- Lowest plate of a quadcopter's frame. It holds the roots of four flat arms up against the main plate.
- Datum: the aircraft's centre, x forward and aft, y across.
- M3 screws pass through at (±15.25, ±15.25), (±34.5, ±20) and (±40, ±43) mm.
- Under each outermost screw sits a round foot, 13 mm across, which needs a full seat.
- The arms run out on the diagonals. Each motor, 222 mm from the centre, lifts with up to 33 N. The main plate's edge crosses the arm at 64 mm.
- A hard landing puts up to 180 N on one foot.
- Dry weather, -10 to 35 °C. The shop routes sheet but can't extract conductive dust.
- 2,000 a year.

The arm pivots on the main plate's edge, so its root pushes down here. Near the inner screw that force is 33 × (222 - 64) / (64 - 21.6), or about 120 N. The screw stands right there and takes it, so the plate bends little and 3 mm is enough.

It is routed from phenolic laminate, since carbon dust is ruled out. Twelve 3.2 mm holes clear the screws.

The outline follows the arms' roots and narrows between them to save weight. At its four corners it reaches about 65 mm from the centre. That keeps the whole 13 mm seat of each foot inside the edge, and lets the landing load pass straight up through plate and arm. The corners have 4 mm radii, which any of the shop's cutters can follow. A 12 mm window is cut in the middle.

The model, in FreeCAD:

```python
"""Clamp plate."""

import math

import FreeCAD as App
import Part
from FreeCAD import Vector

CORNERS = [(1, 1), (-1, 1), (-1, -1), (1, -1)]
PLATE_T = 3
M3_CLEAR = 3.2
CORNER_R = 2
STACK_PITCH = 30.5  # standard flight stack pattern
OUTER_BOLT = (40, 43)
MID_POST = (34.5, 20)
CLAMP_EDGE = [(38, 12), (42, 19), (44.5, 30), (47, 36), (49, 43), (41.5, 51), (35, 48.5), (31, 44.5), (10, 34.5)]
CLAMP_WINDOW_D = 12


def both_sides(half):
    """A closed outline from its half at +y."""
    return [*half, *[(x, -y) for x, y in reversed(half)]]


def four(x, y):
    return [(i * x, j * y) for i, j in CORNERS]


def outline(points, radius):
    """A face with these corners, rounded."""
    points = [Vector(x, y, 0) for x, y in points]
    arcs = []
    for before, corner, after in zip([points[-1], *points[:-1]], points, [*points[1:], points[0]]):
        back = (before - corner).normalize()
        ahead = (after - corner).normalize()
        half_angle = back.getAngle(ahead) / 2
        reach = radius / math.tan(half_angle)
        middle = (back + ahead).normalize() * (radius / math.sin(half_angle) - radius)
        arcs.append((corner + back * reach, corner + middle, corner + ahead * reach))
    edges = []
    for arc, following in zip(arcs, [*arcs[1:], arcs[0]]):
        edges.append(Part.Arc(*arc).toShape())
        edges.append(Part.LineSegment(arc[2], following[0]).toShape())
    return Part.Face(Part.Wire(edges))


STACK_HOLES = four(STACK_PITCH / 2, STACK_PITCH / 2)

profile = outline(both_sides(CLAMP_EDGE + [(-x, y) for x, y in reversed(CLAMP_EDGE)]), 2 * CORNER_R)
plate = profile.extrude(Vector(0, 0, PLATE_T))
holes = [
    Part.makeCylinder(M3_CLEAR / 2, PLATE_T, Vector(x, y, 0))
    for x, y in [*STACK_HOLES, *four(*MID_POST), *four(*OUTER_BOLT)]
]
holes.append(Part.makeCylinder(CLAMP_WINDOW_D / 2, PLATE_T))

result = plate.cut(holes)
Part.show(result)
```
